Fitters tune a prosthetic knee's swing by throttling air, and this is the screw they turn. The setting must be fine, and must not drift as the wearer walks.

Depths are from the cylinder's top face. An M6 × 0.5 thread runs 4.8 mm down. Below it a smooth 5 mm bore, which starts at 5.7 mm, ends at 13.5 mm in a flat floor with a sharp-edged 2 mm air hole at its centre. Air at up to 18 bar passes between that hole and a 2 mm side port at 11.2 mm, in one direction or the other, and must not leak out at the top. An O-ring of 3.5 × 1 mm is available for the bore.

The useful range is from shut to 1.5 mm lifted, three turns. A hand key must reach it from above, where rain and sweat can too. Each cylinder has two, one for each direction: 2,000 a year.

Fine control comes from a slender cone. At 3° a side, one turn of 0.5 mm opens a ring of π × 2 × 0.5 × tan 3° = 0.16 mm², a twentieth of the hole. This fine range lasts almost two turns; then the tip leaves the hole, and the last turn opens it quickly. The cone runs from 2.2 to 1.9 mm and is as wide as the hole 13.55 mm below the top, so the head ends just level with the cylinder when shut.

A land of 4.9 mm guides the needle in the bore. Its groove, 3.5 mm at the root, leaves 0.75 mm for the O-ring's 1 mm cord. That squeeze seals the air in, and its friction holds the setting. The groove stays in the smooth bore through the whole range.

The thread is 4.5 mm long, with a 2.5 mm hexagon socket in the top. I turn it in one piece from 303 stainless, which cuts cleanly at this size and resists damp, and broach the socket.

The part in build123d (millimetres):

```python
"""Valve needle. z = 0 is its own top, 0.05 mm above the cylinder's top face when shut; the tip points down."""

import math
from build123d import *

BODY_TOP = 67
NEEDLE_THREAD = 6
NEEDLE_PROUD = 0.8
NEEDLE_HEAD = 4.5
NEEDLE_KEY = 2.5
NEEDLE_SOCKET = 2.2
NEEDLE_SEAT_Z = 53.5
NEEDLE_LIFT = 0.75
NEEDLE_LAND, NEEDLE_GROOVE, NEEDLE_STEM, NEEDLE_TIP, NEEDLE_ANGLE = (4.9, 10.8), (3.5, 8.2, 9.6), 2.2, 1.9, 3
AIR_D = 2


def polar(length, degrees):
    return length * math.cos(math.radians(degrees)), length * math.sin(math.radians(degrees))


NEEDLE_SHUT = BODY_TOP + NEEDLE_PROUD - NEEDLE_LIFT - NEEDLE_SEAT_Z  # from the needle's top to where its cone is as wide as the seat
NEEDLE_CONE = [NEEDLE_SHUT + (AIR_D - d) / 2 / math.tan(math.radians(NEEDLE_ANGLE)) for d in (NEEDLE_STEM, NEEDLE_TIP)]
UP = (Align.CENTER, Align.CENTER, Align.MIN)
CUT = Mode.SUBTRACT


def barrel(d, start, end, mode=Mode.ADD, at=Location()):
    """A round boss or bore from start to end along the z of a place."""
    with Locations(at * Pos(0, 0, min(start, end))):
        Cylinder(d / 2, abs(end - start), align=UP, mode=mode)


def rims(builder, *circles):
    """The round edges (d, z) about the z axis."""
    return [e for e in builder.edges().filter_by(GeomType.CIRCLE) for d, z in circles if abs(2 * e.radius - d) < 1e-4 and (e.arc_center - Vector(0, 0, z)).length < 1e-4]


def hexagon(af, z=0):
    return Pos(0, 0, z) * Face(Wire.make_polygon([polar(af / math.sqrt(3), 60 * k) for k in range(6)]))


def drilled(d, top, bottom):
    """A blind hole along the z axis, with the drill's point."""
    barrel(d, top, bottom, CUT)
    with Locations(Pos(0, 0, bottom) * Rot(180 * (bottom > top), 0, 0)):
        Cone(0, d / 2, d / 2 / math.tan(math.radians(70)), align=(Align.CENTER, Align.CENTER, Align.MAX), mode=CUT)


def key_socket(af, depth):
    """A hexagon socket under z = 0, with its drilled chip room."""
    extrude(hexagon(af), -depth, mode=CUT)
    drilled(af, -depth, -depth - 0.4)


with BuildPart() as needle:
    barrel(NEEDLE_THREAD, 0, -NEEDLE_HEAD)
    barrel(NEEDLE_LAND[0], 0, -NEEDLE_LAND[1])
    barrel(NEEDLE_THREAD, -NEEDLE_GROOVE[1], -NEEDLE_GROOVE[2], CUT)
    barrel(NEEDLE_GROOVE[0], -NEEDLE_GROOVE[1], -NEEDLE_GROOVE[2])
    barrel(NEEDLE_STEM, -NEEDLE_LAND[1], -NEEDLE_CONE[0])
    with Locations((0, 0, -NEEDLE_CONE[1])):
        Cone(NEEDLE_TIP / 2, NEEDLE_STEM / 2, NEEDLE_CONE[1] - NEEDLE_CONE[0], align=UP)
    chamfer(rims(needle, (NEEDLE_THREAD, 0), (NEEDLE_THREAD, -NEEDLE_HEAD), (NEEDLE_LAND[0], -NEEDLE_LAND[1])), 0.4)
    key_socket(NEEDLE_KEY, NEEDLE_SOCKET)

result = needle.part
```
